When a spring-driven 10 kV switch opens, a swinging arm is stopped by a polyurethane block. The block needs a seat on the switch's side plate.

- Datum: the face of the 6.35 mm steel side plate.
- The block is 40 mm long, 20 mm wide and 25 mm high. Its middle must lie 11.5 mm from the datum, where the arm strikes it squarely.
- An M6 stud, 18 mm long, sticks out of the block's back and takes a lock nut 7 mm high.
- Each stroke brings 20 J. The block yields about 5 mm, so the force peaks near 8 kN (estimated).
- The seat must support the whole back of the block, and never work loose.
- Indoors, unheated.
- 120 a year.

The seat is a small steel plate welded on edge to the side plate, so the blow meets it face on. S235 welds readily, and the outline is laser cut.

It is 40 mm long, like the block, and 23 mm high, which puts the stud's 6.6 mm hole in the middle at 11.5 mm and backs the block's full width.

The thickness is the real choice. The blow bends the plate at its welded edge with 8000 × 11.5 = 92 N m. At 9.53 mm that gives 152 MPa, below the 235 MPa yield. The 6.35 mm plate would see 342 MPa and bend. Thicker than 11 mm won't do either, as the 18 mm stud must still pass right through its 7 mm lock nut. The hole is drilled after cutting, and the plate is painted with the switch's frame.

The front weld must not stand proud. The blow pulls on the front of the welded edge, yet the block's back starts only 1.5 mm from the side plate, so a 5 mm fillet there would hold the block's inner edge 3.5 mm off its seat. The plate therefore has a 5 mm bevel at 45° along the front of that edge, ground after cutting; the weld fills it and is dressed flush, so that the block bears on plate and weld alike. A 4 mm fillet along the back clears the nut.

The part in build123d (millimetres):

```python
"""Buffer bracket. The origin is the middle of its back, where the nut sits; the block sits on the face at z = 9.53, and the side plate's face is at y = -11.5."""

from build123d import *

PLATE_10 = 9.53
CLEAR = {4: 4.5, 5: 5.5, 6: 6.6, 8: 9, 10: 11, 12: 13.5, 16: 17.5, 20: 21}  # clearance holes
LENGTH = 3000
DOG_STOP_H = 11.5
STOP_BUFFER = (40, 20, 25)
WELD_BEVEL = 5


def pattern(sketch, spots, plane):
    return Sketch([plane.location * Pos(*spot) * sketch.face() for spot in spots])


def circles(d, spots=((0, 0),), plane=Plane.XY):
    with BuildSketch() as sketch:
        Circle(d / 2)
    return pattern(sketch.sketch, spots, plane)


def rectangles(w, h, spots=((0, 0),), plane=Plane.XY, r=0, angle=0):
    with BuildSketch() as sketch:
        RectangleRounded(w, h, r, rotation=angle) if r else Rectangle(w, h, rotation=angle)
    return pattern(sketch.sketch, spots, plane)


def pierce(*sketches, depth=2 * LENGTH):
    """Cuts the sketches through the piece that is being built, or to a depth each side of their planes."""
    for sketch in sketches:
        extrude(Pos(sketch.faces()[0].normal_at() * -depth) * sketch, 2 * depth, mode=Mode.SUBTRACT)


def blank(shape, thick, *holes):
    """A flat piece on z = 0, with its holes."""
    with BuildPart() as plate:
        extrude(shape, thick)
        pierce(*holes)
    return plate.part


with BuildPart() as bracket:  # its front foot is bevelled for a weld that is dressed flush under the block
    add(blank(rectangles(STOP_BUFFER[0], 2 * DOG_STOP_H), PLATE_10, circles(CLEAR[6])))
    chamfer(bracket.edges().filter_by(Axis.X).group_by(Axis.Y)[0].sort_by(Axis.Z)[-1], WELD_BEVEL)

result = bracket.part
```
